A bogie swivels 8° each way on a central pin above an aluminium deck plate. Normally its bearing carries everything. When the robot strikes the end of its track, the bogie tries to tip with 47 N m, and we want bearers under its four corners to spare the bearing.

The bogie's flat underside runs 3 mm above the deck. The deck is 8 mm thick and has a 6.2 mm through hole for each bearer, 27 mm along and 46 mm across from the swivel. If the two bearers at one end take the whole blow, each sees 47/0.027/2, about 0.9 kN. They must not drag in normal running, need no grease, and work from -20 to 55 °C. There are eight in a robot, so 1600 a year. Assembly wants to drop them in by hand.

The bearer should touch only when the bogie tips, so it stands 2.8 mm above the deck and leaves 0.2 mm under the bogie. Acetal slides dry on aluminium and turns easily from rod.

A 14 mm head spreads the load. On the ring round the deck's hole, inside the edge chamfer, 0.9 kN gives about 8 MPa, which acetal carries easily. A 6 mm spigot, 6 mm long, drops into the hole with 0.2 mm of play. It needs no fastening: the bogie above leaves only 0.2 mm to rise, so the spigot cannot come out. It also ends 2 mm short of the deck's lower face and fouls nothing there.

The piece is turned, chamfered 0.4 mm and parted off, and the parted end is faced.

The part in CadQuery (millimetres):

```python
"""Bogie pad. Lies in the deck plate under a bogie, and spares the swivel when the robot is pushed or strikes the end of its track."""

import cadquery as cq

BOGIE_Z = 635
PAD_D = 14
PAD_GAP = 0.2
PAD_SPIGOT = 6
PLATE_T = 8
MAIN_Z = 624
EDGE = 0.4

SWIVEL_GAP = BOGIE_Z - MAIN_Z - PLATE_T

spigot = (
    cq.Workplane("XY")
    .circle(PAD_SPIGOT / 2)
    .extrude(-PAD_SPIGOT)
    .faces("<Z")
    .edges()
    .chamfer(EDGE)
)

pad = (
    cq.Workplane("XY")
    .circle(PAD_D / 2)
    .extrude(SWIVEL_GAP - PAD_GAP)
    .edges("%CIRCLE")
    .chamfer(EDGE)
    .union(spigot)
)

result = pad
```
